- Closes the inner side of a hub-motor wheel and carries one of its two bearings.
- Datum: mid-plane of the tyre on the wheel's axis; z points away from the robot.
- Housing: face at z −21, bore 164, outside 184 under the tyre; six M4 threads on a 174 circle.
- Bearing 17 × 30 × 7 at z −28 to −21, with its outer ring turning under load. Lip seal 28 outside, 7 wide, just inboard of it.
- A fixed sleeve of 42 diameter begins at z −38.
- An encoder ring, 64 × 50 × 3, is bonded concentric on the inside face; its reader starts at z −17.
- The tyre must not creep off this side.
- Bearing load 155 N radial. Corridor dust and mop water.
- Two per robot, 400 a year.

Bearing, seal and housing must share an axis, so spigot, bearing seat and seal seat are cut in one chucking from 6061-T6.

The spigot is 163.94 in the 164 bore and 3 long. The disc behind it is 3 thick and reaches 188, which puts a 2 mm shoulder beside the tyre's foot. Six 4.5 holes match the housing's threads.

A 42 hub runs back to z −37 and leaves 1 to the fixed sleeve. Inside it the bearing seat is 29.98 for a press fit. The 28 seal bore behind makes a shoulder of about 0.7 for the outer ring, and a lip with a 22 bore stops the seal. The flat inside face takes the encoder ring, which leaves 1 to the reader.

The part in build123d (millimetres):

```python
"""Side cover."""

import math
from build123d import *

PRESS_FIT = 0.02
RIM_FLANGE_D = 188
RIM_HALF = 21
RIM_FLANGE_T = 3
MAGNET_D = 164
RIM_PCD = 174
HUB_D = 42
WHEEL_BEARING = (17, 30, 7)  # 6903-2RS C3
WHEEL_SEAT = WHEEL_BEARING[1] - PRESS_FIT  # N7: the outer ring turns under the load
SIDE_COVER_END = -37
SEAL_D = 28
SEAL_Z = -35.5
CLEAR = {2: 2.4, 3: 3.4, 4: 4.5, 5: 5.5, 6: 6.6, 10: 10.5}
CUT = Mode.SUBTRACT


def circle_of(pcd, count, start=0, at=(0, 0)):
    turns = [math.radians(start + 360 * k / count) for k in range(count)]
    return [(at[0] + pcd / 2 * math.cos(t), at[1] + pcd / 2 * math.sin(t)) for t in turns]


RIM_SCREWS = circle_of(RIM_PCD, 6)
SIDE_COVER_OUTSIDE = ((HUB_D / 2 - 1, SIDE_COVER_END), (HUB_D / 2, SIDE_COVER_END + 1), (HUB_D / 2, -RIM_HALF - RIM_FLANGE_T), (RIM_FLANGE_D / 2 - 0.5, -RIM_HALF - RIM_FLANGE_T),
                      (RIM_FLANGE_D / 2, 0.5 - RIM_HALF - RIM_FLANGE_T), (RIM_FLANGE_D / 2, -RIM_HALF), (MAGNET_D / 2 - 0.03, -RIM_HALF),
                      (MAGNET_D / 2 - 0.03, 2.5 - RIM_HALF), (MAGNET_D / 2 - 0.53, 3 - RIM_HALF))
SIDE_COVER_INSIDE = ((11, SIDE_COVER_END), (11, SEAL_Z), (SEAL_D / 2, SEAL_Z), (SEAL_D / 2, -RIM_HALF - WHEEL_BEARING[2] - 0.3), (SEAL_D / 2 + 0.3, -RIM_HALF - WHEEL_BEARING[2]),
                     (WHEEL_SEAT / 2, -RIM_HALF - WHEEL_BEARING[2]), (WHEEL_SEAT / 2, -RIM_HALF - 0.5),
                     (WHEEL_SEAT / 2 + 0.5, -RIM_HALF), (MAGNET_D / 2 - 3, -RIM_HALF), (MAGNET_D / 2 - 3, 3 - RIM_HALF))


def rounds(d, zs, points=((0, 0),), on=Plane.XY, mode=Mode.ADD):
    """Cylinders at points of a plane, between two heights above it."""
    with Locations(*(on.location * Pos(x, y, sum(zs) / 2) for x, y in points)):
        Cylinder(d / 2, abs(zs[1] - zs[0]), mode=mode)


def holes(d, zs, points=((0, 0),), on=Plane.XY):
    rounds(d, zs, points, on, CUT)


def polygon(points, on=Plane.XY, corner=0):
    with BuildSketch(on) as shape:
        Polygon(*points, align=None)
        if corner:
            fillet(shape.vertices(), corner)
    return shape.sketch


def turned(outside, inside=None):
    """Half the section of a turned piece."""
    return polygon([*outside, *reversed(inside or ((0, outside[0][1]), (0, outside[-1][1])))], Plane.XZ)


with BuildPart() as cover:
    revolve(turned(SIDE_COVER_OUTSIDE, SIDE_COVER_INSIDE), Axis.Z)
    holes(CLEAR[4], (SIDE_COVER_END, 0), RIM_SCREWS)

result = cover.part
```
